This is the arm-side half of the pressure shell of an inflatable lifter that sits folded in the armpit. A sealed, oversize bladder inside it holds the air, at 110 kPa in use and 135 kPa in a fault.

Measure from the shoulder's centre with the arm straight down. The fold, where the torso-side half is sewn on, lies about 37 mm down the arm and 59 mm to the inner side of its axis, and has a girth of 208 mm. It must open from folded to more than 150°. The arm's side offers a padded pocket, rounded to 64 mm radius about the arm. The pocket's middle is 143 mm down and 56 mm from the arm's axis, and it is 52 mm long. A fastener 8 mm wide runs along its middle. Its other tape is on a web of cloth, 40 mm long, that is to be sewn to the lifter. The lifter presses on it with 50 N and must not roll off. Vented, it has to lie flat. Twenty a year.

One round tube on a round arm touches along a line and could roll off. I split the shell into two branches that straddle the arm and leave a groove for the fastener. The web is sewn along both branches and keeps them from spreading.

Each branch is about 146 mm long from its root and tapers from 46 mm across to 35. The root lies 26 mm behind the fold, in the torso-side half, so about 120 mm of each branch belong to this piece. Their middles are 42 mm apart at the root and 58 mm at the tips. They part 52 mm from the root, where the cloth is rounded so that the crotch isn't a sharp notch for the load.

The shell is two Y-shaped plies of woven cloth, cut flat and sewn along their edges, so it lies flat when vented. At the fold, 208 mm of girth make a radius of 33 mm: at 135 kPa the cloth carries 4.5 N/mm, or about 15 MPa in its 0.3 mm. It is loaded more just short of the crotch, where the two branches are still one tube. In the flat each branch is 70 mm wide there and their seams are 10 mm apart, so the tube is 150 mm wide and has a girth of about 300 mm. Blown up round, that makes a radius of 48 mm, 6.4 N/mm and about 21 MPa.

Cloth is tucked into the fold as a pleat. Without that spare length the inner side would pull tight before the fold had opened.

The model, in build123d:

```python
"""Actuator fork: the arm-side half, inflated, with the arm raised by 66 degrees.

The origin is at the fold, not at the shoulder's centre, and Z points into the fork, 47 degrees off the arm's axis.
"""

import math
from functools import cache
from build123d import *

RIGHT, LEFT = -1, 1  # the wearer's sides, as signs of x
AROUND = 48  # points round a section
SHOULDER_X = 195
SHOULDER_Z = 436
SWING = {RIGHT: -15, LEFT: -10}  # horizontal flexion, forward from the side
LIFT = {RIGHT: 66, LEFT: 13}  # elevation from hanging
WEB_T = 1
PLATE_T = 3
PAD_T = 3
DIELECTRIC_T = 2
ELECTRODE_T = 0.5
SIDE_STACK = (-145.5, -9, 223)
SIDE_LEAN = 2.2
SENSOR_T = 2 * ELECTRODE_T + DIELECTRIC_T
STACK = PAD_T + SENSOR_T + PLATE_T
STEM = [  # along it; half its thickness, half its width, and how far it lies toward the back
    (0, 10, 10, 0), (2.5, 16.5, 16.5, 0), (9, 22, 22, 0), (20, 24.5, 25, 0), (70, 27.5, 32, 3), (124, 26, 39, 7), (160, 24, 42, 9), (174, 17, 35, 9), (180, 8, 21, 9)]
STEM_DROP, STEM_OUT, STEM_TILT, STEM_SECTIONS = 21, 21.8, 7.3, 30
BRANCH_ROOT, BRANCH_TIP, BRANCH_BELLY, BRANCH_R = (-69, 21, -22), (-72, 29, -168), 70, (23, 22, 17.5)  # in the arm's frame
CROTCH_R, CROTCH_L = 11, 52  # the cloth rounds over between the branches, that far from their root
FOLD, FOLD_LEAN = (-206, -4, 367), 23
PLEAT_FROM, PLEAT_GAP = 3, 0.1  # the cloth that is tucked into the fold lets it open straight
SHELL = (-0.3, 0)


def block(x0, x1, y0, y1, z0, z1):
    return Solid.make_box(abs(x1 - x0), abs(y1 - y0), abs(z1 - z0), Plane((min(x0, x1), min(y0, y1), min(z0, z1))))


def frame(origin, x, z):
    """The place at origin whose Z is z, and whose X lies as near to x as it can."""
    x, z = Vector(x), Vector(z).normalized()
    return Plane(origin, x_dir=x - z * x.dot(z), z_dir=z).location


@cache
def even(rows, count):
    """Rows at even steps, on curves that pass through the given ones and never overshoot them."""
    steps = [math.hypot(b[0] - a[0], b[1] - a[1]) for a, b in zip(rows, rows[1:])]
    rates = [[(v - u) / h for u, v in zip(a, b)] for a, b, h in zip(rows, rows[1:], steps)]
    slopes = [rates[0], *([2 * p * q / (p + q) if p * q > 0 else 0 for p, q in zip(a, b)] for a, b in zip(rates, rates[1:])), rates[-1]]
    out = []
    for i in range(count):
        s, k = i * sum(steps) / (count - 1), 0
        while k < len(steps) - 1 and s > steps[k]:
            s, k = s - steps[k], k + 1
        t, h = s / steps[k], steps[k]
        out.append([(1 + 2 * t) * (1 - t) ** 2 * a + t * (1 - t) ** 2 * h * p + t * t * (3 - 2 * t) * b + t * t * (t - 1) * h * q
                    for a, b, p, q in zip(rows[k], rows[k + 1], slopes[k], slopes[k + 1])])
    return out


def turns(count=AROUND):
    return [math.radians(70 + 360 * k / count) for k in range(count)]


def oval(z, x0, x1, y0, y1, front=2, back=2, count=AROUND):
    """Points round a level section; a fullness of 2 is an ellipse."""
    points = []
    for t in turns(count):
        c, s = math.cos(t), math.sin(t)
        n = (front + back) / 2 + (back - front) / 2 * s
        r = (abs(c) ** n + abs(s) ** n) ** (-1 / n)
        points.append(Vector((x0 + x1 + (x1 - x0) * r * c) / 2, (y0 + y1 + (y1 - y0) * r * s) / 2, z))
    return points


def grown(rings, height):
    """The rings moved outward, square to their surface; the first and the last stay flat."""
    out = []
    for i, ring in enumerate(rings):
        flat = (ring[AROUND // 3] - ring[0]).cross(ring[2 * AROUND // 3] - ring[0])
        along = [rings[i + 1][k] - rings[i - 1][k] if 0 < i < len(rings) - 1 else flat for k in range(AROUND)]
        out.append([p + (ring[(k + 1) % AROUND] - ring[k - 1]).cross(along[k]).normalized() * height for k, p in enumerate(ring)])
    return out


def closed(ring):
    return Wire([Edge.make_spline(ring, periodic=True, parameters=list(range(len(ring) + 1)))])


def lofted(rings, height):
    return Solid.make_loft([closed(ring) for ring in grown(rings, height)])


BRACKET_AT = {side: Pos(side * SHOULDER_X, 0, SHOULDER_Z) * Rot(0, 0, 90 - side * 90) for side in (RIGHT, LEFT)}
YOKE_AT = {side: BRACKET_AT[side] * Rot(0, 0, -side * SWING[side]) for side in (RIGHT, LEFT)}
ARM_AT = {side: YOKE_AT[side] * Rot(0, -LIFT[side], 0) for side in (RIGHT, LEFT)}


def dot(a, b):
    return a.real * b.real + a.imag * b.imag


SIDE_STACK_AT = frame(SIDE_STACK, (0, -1, 0), Vector(-1, 0, 0).rotate(Axis.Y, -SIDE_LEAN))
STEM_AT = SIDE_STACK_AT * Pos(0, -STEM_DROP, STACK + WEB_T + STEM_OUT) * Rot(STEM_TILT - 90, 0, 0)
FOLD_AT = frame(FOLD, (0, 1, 0), Vector(-1, 0, 0).rotate(Axis.Y, FOLD_LEAN).rotate(Axis.Z, SWING[RIGHT]))  # Z points into the fork


def sausage(corners, height):
    """A closed round tube along Z, through corners of radius, z and rounding, grown by height."""
    line = [complex(0, corners[0][1]), *(complex(r, z) for r, z, _ in corners), complex(0, corners[-1][1])]
    outs = [(b - a) / abs(b - a) * -1j for a, b in zip(line, line[1:])]
    line = [p + (u + v) / (1 + dot(u, v)) * height for p, u, v in zip(line, outs[:1] + outs, outs + outs[-1:])]
    with BuildPart() as part:
        with BuildSketch(Plane.XZ) as profile:
            Polygon(*[(p.real, p.imag) for p in line], align=None)
            for p, (_, _, rounding) in zip(line[1:], corners):
                fillet(profile.vertices().sort_by_distance((p.real, p.imag, 0))[0], rounding + height)
        revolve()
    return part.part


@cache
def stem(height):
    ends = {0: -height, STEM_SECTIONS - 1: height}
    return lofted([oval(z + ends.get(k, 0), -back - wide, wide - back, -thick, thick) for k, (z, thick, wide, back) in enumerate(even(tuple(STEM), STEM_SECTIONS))], height)


@cache
def actuator(height):
    """The inflated actuator's form, with the pleat in its fold."""
    pleat = block(-90, 90, PLEAT_FROM + height, 90, height - PLEAT_GAP / 2, PLEAT_GAP / 2 - height)
    branches = [ARM_AT[RIGHT] * Pos(BRANCH_ROOT[0], 0, BRANCH_ROOT[2]) * Rot(180, 0, 90) * sausage([(CROTCH_R, CROTCH_R, 6), (CROTCH_R, CROTCH_L, 6)], height)]
    for y in (-1, 1):
        root, tip = (Vector(p[0], y * p[1], p[2]) for p in (BRANCH_ROOT, BRANCH_TIP))
        branch = sausage([(BRANCH_R[0], 0, 16), (BRANCH_R[1], BRANCH_BELLY, 100), (BRANCH_R[2], (tip - root).length, 8)], height)
        branches.append(ARM_AT[RIGHT] * frame(root, (0, -y, 0), tip - root) * branch)
    return (STEM_AT * stem(height)).fuse(*branches) - FOLD_AT * pleat


def fork_form(height):
    return FOLD_AT.inverse() * actuator(height)


form = fork_form
layer = SHELL
shape = block(-200, 200, -200, 200, 0, 300)

with BuildPart() as part:
    add(form(layer[1]))
    add(shape, mode=Mode.INTERSECT)
    add(form(layer[0]), mode=Mode.SUBTRACT)

result = part.part
```
